The cross girder that holds up a drone's camera is a bonded box, and you have its two upright sides: 60 a year, both the same.

From the girder's middle, the sides run out to trusses whose inner faces are at ±176 mm. They stand between a floor and a cap, each 2 mm thick and 22 mm apart inside. Both have slots of 11.7 × 2.2 mm with round ends, at ±15, ±80 and ±155 mm. The two sides are 36 mm apart between mid-planes, floor and cap 24 mm.

The camera's hanger, 42 mm wide, is screwed under the middle. At 3 g it pulls with 44 N, acting 40 mm ahead of the girder's centre line and 32 mm to one side of its middle, so the box is both bent and twisted. The bridge floats on soft mounts, and every gram at the nose has to be balanced at the tail.

Bending and twist add up in one side. The end nearer the load takes 44 / 2 + 44 × 32 / 352 = 26 N, so bending gives each side 13 N of shear there. The twist is 44 × 40 = 1,760 N mm, half to each end; over the box's 36 × 24 mm it adds 880 / (2 × 36 × 24) × 24 = 12 N. So the web must carry 25 N.

That is little, so most of a solid web would be idle weight. I rout it from 2 mm phenolic laminate, 352 × 22 mm, and cut seven triangular windows each side of the middle. The ribs left between them are 4 mm wide. They slope at 36°, so one carries 25 / sin 36° = 43 N, or 5 MPa.

The middle 52 mm stays solid, where the hanger's load enters. Six tabs along each long edge, 10 mm wide, lock into floor and cap for bonding, with cutter reliefs at their roots so that the edges seat.

The model, in build123d:

```python
"""Girder web, drawn flat: x runs from the girder's middle, y upward, with the top of the floor at y = 32."""

from build123d import *

RAIL_X = 184
CLAMP_H = 17
PLY = 2
TAB_W = 10
SLOT_W = 2.2
RIB = 5
WINDOW_R = 2.5
DAMPER_H = 13
BRIDGE_Z, BRIDGE_TOP = CLAMP_H + DAMPER_H + PLY, 54  # top of its floor and of its webs
TRUSS_X = 7
GIRDER_X = RAIL_X - TRUSS_X - PLY / 2
GIRDER_TABS = (15, 80, 155)
SIDES = (-1, 1)


def both(values):
    return [s * v for v in values for s in SIDES]


def rounded(points, radius, inset=0):
    """A polygon with round corners, its sides moved in by inset."""
    with BuildSketch() as outline:
        area = sum(a[0] * b[1] - a[1] * b[0] for a, b in zip(points, [*points[1:], points[0]]))
        Polygon(*(points if area > 0 else points[::-1]), align=None)
        if inset:
            offset(amount=-inset, kind=Kind.INTERSECTION)
        fillet(outline.vertices(), radius)
    return outline.sketch


def windows(cells, rib=RIB, mirrored=False):
    """Cuts a window in each cell, which leaves ribs between them."""
    for cell in cells:
        for s in SIDES if mirrored else (1,):
            add(rounded([(s * x, y) for x, y in cell], WINDOW_R, rib / 2), mode=Mode.SUBTRACT)


def warren(x0, x1, count, low, high, high_end=None):
    """The cells of a Warren truss from x0 to x1; its top chord may slope."""
    xs = [x0 + (x1 - x0) * k / (count - 1) for k in range(count)]
    top = lambda x: high if high_end is None else high + (high_end - high) * (x - x0) / (x1 - x0)
    nodes = [(x, top(x) if k % 2 else low) for k, x in enumerate([x0, *xs, x1])]
    return [nodes[k : k + 3] for k in range(count)]


def oblong(x0, x1, y0, y1):
    return [(x0, y0), (x1, y0), (x1, y1), (x0, y1)]


def tabs(places):
    """A tab that stands along y across each place, with a cutter relief at each root."""
    with Locations(*places):
        Rectangle(TAB_W, 2 * PLY)
        with GridLocations(TAB_W + SLOT_W, 0, 2, 1):
            Circle(SLOT_W / 2, mode=Mode.SUBTRACT)


with BuildPart() as web:
    with BuildSketch():
        add(rounded(oblong(-GIRDER_X, GIRDER_X, BRIDGE_Z, BRIDGE_TOP), 1.2))
        windows(warren(24, GIRDER_X - 3, 7, BRIDGE_Z + 2, BRIDGE_TOP - 2), rib=4, mirrored=True)
        tabs([(x, z) for x in both(GIRDER_TABS) for z in (BRIDGE_Z, BRIDGE_TOP)])
    extrude(amount=PLY / 2, both=True)

result = web.part
```
